Lower body of a hinged-lid chip test socket, soldered to a board. Datum: board top and chip axis, hinge toward −y; mm.
- Board: 1.6 thick, entered one way only, washed underneath. Its 1.4 × 4 screws sit at (±9.3, 9.3).
- Contact carrier: 14 square, legs on z 1.5, 1.6 holes at 7.6 square pitch, which open at z 5.2 into pockets 2.32 wide, to be fixed permanently. Each side has tails 0.45 × 0.15, at 2.5, 4.5, 3.5 and 2.5 from centre, 0.5 apart, anticlockwise from above. Centre probe: tail 0.7.
- Guide plate: 18.7 × 16.6, its corners cut by 2.1, with a slab 13.6 × 18.2 under it and a round key, radius 1, at y 9.5; sprung upward. Retain it at z 9.4 through windows 1.3 × 1.55 at (±7.55, ±5.8).
- Lid: axis y −11.3, z 8.7; 14.4 across its knuckles, their radius 1.9; stops at 104°, its arms then sloping 12°. Pin 1.5, with a 1.61 knurl 2 long.
- Lid spring's leg bears at y −9.5, z 6.6.
- Latch hooks: x ±8.8 to ±11.5, pulling up 5 N in all at z 6.5.
- Hand load 20 N; 155 °C; 20,000 a year.

The base joins everything to the board, so I mould it in one piece from PEI, which is rigid at 155 °C and can be heat-staked.

Four 1.5 mm pegs take the carrier; their ends are staked into 2.3 mm heads. Funnels 0.7 mm wide lead the tails into 0.3 mm slots.

The guide plate's hooks rise 7.9 mm from the floor, because short ones would strain too much. They bend 0.3 mm to snap in: 1.5 × 1.45 × 0.3/7.9² is about 1 %.

Posts of 1.5 and 2.0 mm fix the direction in the board. The screw holes lie under the latch ledges, where the lid pulls. The ledges undercut by 5 degrees and have ramps above, to push the hooks aside on closing. They open sideways for slides, as do the pin holes: 1.48 mm on the left and 1.53 mm on the right, for the knurl.

A sloped land stops the lid's arms, and 0.3 mm channels underneath let the wash through.

The model, in FreeCAD:

```python
"""Base, drawn with its four pegs staked; for the mould, set staked to False. They are moulded long: they pilot the carrier before the tails arrive, and are heat-staked over it."""

import FreeCAD as App
import Part
from FreeCAD import Vector
from math import cos, radians, sqrt, tan

WIDTH, DRAFT = 23, 0.6
PLAY, NIP = 0.2, 0.05  # running and close clearance
PIN_TIGHT = 1.48
KNURL_HOLE = 1.53
PITCH = 0.5
LANES = [(i - 1.5) * PITCH for i in range(4)]
SIDES = [90 * i for i in range(4)]
BASE_H, FRONT, REAR = 10.5, 11.5, -12.9
EDGE_CHAMFER, HEEL_CHAMFER, EAR_R = 0.4, 3, 1.5
STANDOFF, FEET_GAP = 0.3, 11.6
FLOOR_Z = 1.5
WELL_WIDE, WELL_LONG = (20.2, 15), (14.7, 19)
RECESS_W, RECESS_DEPTH = 8, 2.8
BAY_W, BAY_Y, APRON_Z = 11.2, 10.1, 8.2
POST_SLOPE = [(9.8, BASE_H), (10.4, 9.2), (10.5, APRON_Z)]
CORNER_X, CORNER_Y, CORNER_Z, CORNER_R = 8.4, 8.3, 3.4, 0.4
LEDGE_Y, LEDGE_Z, LAND, LIP_R = 9.5, 6.5, 0.3, 0.2
UNDERCUT = 5  # of the ledges: their lips bear on the hooks' roots, in line with the latch pin
HINGE_Y, HINGE_Z, END_PLAY = -11.3, 8.7, 0.15
STOP_Y = -12
EAR_CORE, EAR_CORE_AT, EAR_CORE_H = (1.8, 2.4), (9.3, -10), 6.5
POSTS, POST_L = {(-9.2, 3): 1.5, (9.2, 3): 2}, 2.8  # unequal, so that they enter the board one way only
PILOT_D, PILOT_AT, PILOT_H = 1.2, (9.3, 9.3), 2.8  # for the board's two 1.4 thread-forming screws
PEG_D = 1.5
HEAD_D = 2.3
HEAD_H = 0.4
HEAD_Z = 5.2
TAIL_HOLE, TAIL_FUNNEL, TAIL_ROWS = (0.8, 0.3), (0.7, 0.5), (2.5, 3.5, 4.5)
LANE_ROWS = [TAIL_ROWS[i] for i in (0, 2, 1, 0)]
SPARE_ROWS, SPARE_COUNT = [(7.5, PITCH), (6.5, -PITCH)], 6  # empty tail holes
SNAP_W, SNAP_T, SNAP_FLARE, BARB, BARB_H = 1.1, 1.05, 0.1, 0.35, 0.9
GUIDE, GUIDE_T, GUIDE_CUT = (18.7, 16.6), 1.9, 2.1
KEY_R, KEY_Y = 1, 9.5
WINDOW, WINDOW_X, WINDOW_Y, SHOULDER_T = (1.3, 1.9), 7.55, 6, 0.8
SEAT_Z = BASE_H - GUIDE_T
BARB_Z = SEAT_Z + SHOULDER_T
SNAP_Y = WINDOW_Y + WINDOW[1] / 2 - BARB - NIP
LEAD_IN = 0.25
PILLAR_PITCH = 7.6
PILLARS = [(x * PILLAR_PITCH / 2, y * PILLAR_PITCH / 2) for x in (-1, 1) for y in (-1, 1)]
PROBE_TAIL_D = 0.7
OPEN = 104
KNUCKLE_R = 1.9
ARM_LEAN = 2
OVER = radians(OPEN - 90 - ARM_LEAN)
SILL_Z = HINGE_Z - KNUCKLE_R / cos(OVER) - (HINGE_Y - STOP_Y) * tan(OVER)

ORIGIN, X_AXIS, Y_AXIS, Z_AXIS = Vector(0, 0, 0), Vector(1, 0, 0), Vector(0, 1, 0), Vector(0, 0, 1)


def drafted(d, length):
    return d - 2 * length * tan(radians(DRAFT))


def tapered(d, start, end):
    """A drafted round on the z axis, d across at its start."""
    length = abs(end - start)
    return Part.makeCone(d / 2, drafted(d, length) / 2, length, Vector(0, 0, start), Vector(0, 0, end - start))


def drafted_box(length, width, start, end, x=0, y=0):
    """A drafted box centred on x, y; it is length by width at its start."""
    height = abs(end - start)
    end_x, end_y = drafted(length, height) / 2, drafted(width, height) / 2
    box = Part.makeWedge(-length / 2, 0, -width / 2, -end_y, -end_x,
                         length / 2, height, width / 2, end_y, end_x)
    box.rotate(ORIGIN, X_AXIS, 90 if end > start else -90)
    box.translate(Vector(x, y, start))
    return box


def slab(points, x_min, x_max):
    """An outline of (y, z) points, extruded along x."""
    corners = [Vector(x_min, y, z) for y, z in points]
    return Part.Face(Part.makePolygon(corners + corners[:1])).extrude(Vector(x_max - x_min, 0, 0))


def guide_well(gap=0):
    """Room for the guide plate's cut corners; it runs on into the long well."""
    length, width = GUIDE[0] + gap, GUIDE[1] + gap
    across = ((length + width) / 2 - GUIDE_CUT) * sqrt(2)
    diamond = drafted_box(across, across, BASE_H, FLOOR_Z).rotated(ORIGIN, Z_AXIS, 45)
    return diamond.common(drafted_box(length, WELL_LONG[1], BASE_H, FLOOR_Z))


def funnel(slot, mouth, depth):
    """Lead-in across a slot that lies along x; its mouth is at z = 0."""
    return slab([(mouth / 2, 0), (-mouth / 2, 0), (-slot[1] / 2, -depth), (slot[1] / 2, -depth)],
                -slot[0] / 2, slot[0] / 2)


def pin_seat(y, z):
    return [Part.makeCylinder(d / 2, WIDTH, Vector(0, y, z), Vector(side, 0, 0))
            for d, side in ((PIN_TIGHT, -1), (KNURL_HOLE, 1))]


def centred_box(length, width, height, x=0, y=0):
    return Part.makeBox(length, width, height, Vector(x - length / 2, y - width / 2, 0))


staked = True

sections = []
for z, flare in ((FLOOR_Z, SNAP_FLARE), (BARB_Z, 0)):
    half = SNAP_W / 2 + flare
    y_max = SNAP_Y - flare
    y_min = y_max - SNAP_T - 4 * flare
    sections.append(Part.makePolygon([
        Vector(WINDOW_X - half, y_min, z), Vector(WINDOW_X + half, y_min, z),
        Vector(WINDOW_X + half, y_max, z), Vector(WINDOW_X - half, y_max, z),
        Vector(WINDOW_X - half, y_min, z)]))
barb = slab([(SNAP_Y - SNAP_T, BARB_Z), (SNAP_Y + BARB, BARB_Z), (SNAP_Y + BARB, BARB_Z + LAND),
             (SNAP_Y, BARB_Z + BARB_H), (SNAP_Y - SNAP_T / 2, BARB_Z + BARB_H)],
            WINDOW_X - SNAP_W / 2, WINDOW_X + SNAP_W / 2)
hook = Part.makeLoft(sections, True, True).fuse(barb).removeSplitter()
hooks = [hook, hook.mirror(ORIGIN, X_AXIS)]
hooks += [h.mirror(ORIGIN, Y_AXIS) for h in hooks]

base = drafted_box(WIDTH, FRONT - REAR, 0, BASE_H, 0, (FRONT + REAR) / 2)
base = base.makeChamfer(HEEL_CHAMFER, [e for e in base.Edges
                                       if e.CenterOfMass.z < 0.01 and e.CenterOfMass.y < STOP_Y])
base = base.makeFillet(EAR_R, [e for e in base.Edges
                               if e.CenterOfMass.z > BASE_H - 0.01 and e.CenterOfMass.y < STOP_Y])
base = base.makeChamfer(EDGE_CHAMFER, [e for e in base.Edges
                                       if e.CenterOfMass.z > BASE_H - 0.01 and abs(e.CenterOfMass.x) > CORNER_X])

# Well for the carrier and the guide plate
base = base.cut([
    drafted_box(*WELL_WIDE, BASE_H, FLOOR_Z),
    drafted_box(*WELL_LONG, BASE_H, FLOOR_Z),
    drafted_box(BAY_W, BAY_Y, BASE_H, FLOOR_Z, 0, BAY_Y / 2),
    guide_well(PLAY),
]).removeSplitter()

# Gap between the hinge ears, keyway, and the land that stops the lid
base = base.cut([
    drafted_box(WELL_LONG[0], WIDTH, BASE_H, SILL_Z, 0, -WIDTH / 2),
    tapered(2 * (KEY_R + PLAY), BASE_H, SILL_Z).translated(Vector(0, KEY_Y, 0)),
])
land_x = WELL_LONG[0] / 2 - END_PLAY
base = base.cut(slab([(STOP_Y, SILL_Z), (REAR, SILL_Z), (REAR, SILL_Z - (STOP_Y - REAR) * tan(OVER))],
                     -land_x, land_x)).removeSplitter()

# Side recesses and low front wall
base = base.cut(drafted_box(2 * WIDTH, RECESS_W, BASE_H, BASE_H - RECESS_DEPTH))
base = base.cut(drafted_box(BAY_W, WIDTH, BASE_H, APRON_Z, 0, WIDTH / 2))
base = base.cut(slab(POST_SLOPE + [(FRONT, APRON_Z), (FRONT, BASE_H)], -WIDTH, WIDTH)).removeSplitter()

# Ramps and catch ledges
corner = slab([(CORNER_Y, BASE_H), (LEDGE_Y, LEDGE_Z + LAND), (LEDGE_Y, LEDGE_Z),
               (CORNER_Y, LEDGE_Z + (LEDGE_Y - CORNER_Y) * tan(radians(UNDERCUT))),
               (CORNER_Y, CORNER_Z), (FRONT, CORNER_Z), (FRONT, BASE_H)], CORNER_X, WIDTH / 2)
lip = Vector((CORNER_X + WIDTH / 2) / 2, LEDGE_Y, LEDGE_Z)
corner = corner.makeFillet(LIP_R, [e for e in corner.Edges if e.CenterOfMass.isEqual(lip, 0.01)])
base = base.cut([corner, corner.mirror(ORIGIN, X_AXIS)]).removeSplitter()
for x in (-CORNER_X, CORNER_X):
    ramp = Vector(x, (CORNER_Y + LEDGE_Y) / 2, (BASE_H + LEDGE_Z + LAND) / 2)
    base = base.makeFillet(CORNER_R, [e for e in base.Edges if e.CenterOfMass.isEqual(ramp, 0.01)])
base = base.cut(pin_seat(HINGE_Y, HINGE_Z))

# Washing gap between the feet, and cored ears
base = base.cut([centred_box(FEET_GAP, 2 * WIDTH, STANDOFF), centred_box(2 * WIDTH, FEET_GAP, STANDOFF)])
base = base.cut([drafted_box(*EAR_CORE, 0, EAR_CORE_H, side * EAR_CORE_AT[0], EAR_CORE_AT[1])
                 for side in (-1, 1)]).removeSplitter()

# Posts and screws carry the hand's force into the board, past the soldered tails
base = base.fuse([Part.makeCylinder(d / 2, STANDOFF + POST_L, Vector(x, y, -POST_L))
                  for (x, y), d in POSTS.items()]).removeSplitter()
base = base.makeChamfer(LEAD_IN, [e for e in base.Edges if e.CenterOfMass.z < 0.01 - POST_L])
base = base.cut([Part.makeCylinder(PILOT_D / 2, PILOT_H, Vector(side * PILOT_AT[0], PILOT_AT[1], 0))
                 for side in (-1, 1)])

# Floor: holes for the tails, a window under each barb, and the pegs
tails = list(zip(LANE_ROWS, LANES))
spares = [(x, y + (i - (SPARE_COUNT - 1) / 2) * len(TAIL_ROWS) * PITCH)
          for x, y in SPARE_ROWS for i in range(SPARE_COUNT)]
holes = [Part.makeCylinder((PROBE_TAIL_D + PLAY) / 2, FLOOR_Z)]
funnels = []
for angle in SIDES:
    for x, y in tails + spares:
        holes.append(centred_box(*TAIL_HOLE, FLOOR_Z, x, y).rotated(ORIGIN, Z_AXIS, angle))
    for x, y in tails:
        lead_in = funnel(TAIL_HOLE, *TAIL_FUNNEL).translated(Vector(x, y, FLOOR_Z))
        funnels.append(lead_in.rotated(ORIGIN, Z_AXIS, angle))
window_y = SNAP_Y - SNAP_FLARE + SNAP_W / 2
for x in (-WINDOW_X, WINDOW_X):
    for y in (-window_y, window_y):
        holes.append(centred_box(SNAP_W + 2 * SNAP_FLARE, SNAP_W, FLOOR_Z, x, y))
base = base.cut(holes).cut(funnels).removeSplitter()

end_d = HEAD_D if staked else drafted(PEG_D, HEAD_Z - FLOOR_Z)
pegs = []
for x, y in PILLARS:
    peg = tapered(PEG_D, FLOOR_Z, HEAD_Z).translated(Vector(x, y, 0))
    head = Part.makeCylinder(end_d / 2, HEAD_H * (HEAD_D / end_d)**2, Vector(x, y, HEAD_Z))
    pegs.append(peg.fuse(head))
base = base.fuse(pegs + hooks).removeSplitter()

result = base
Part.show(result)
```
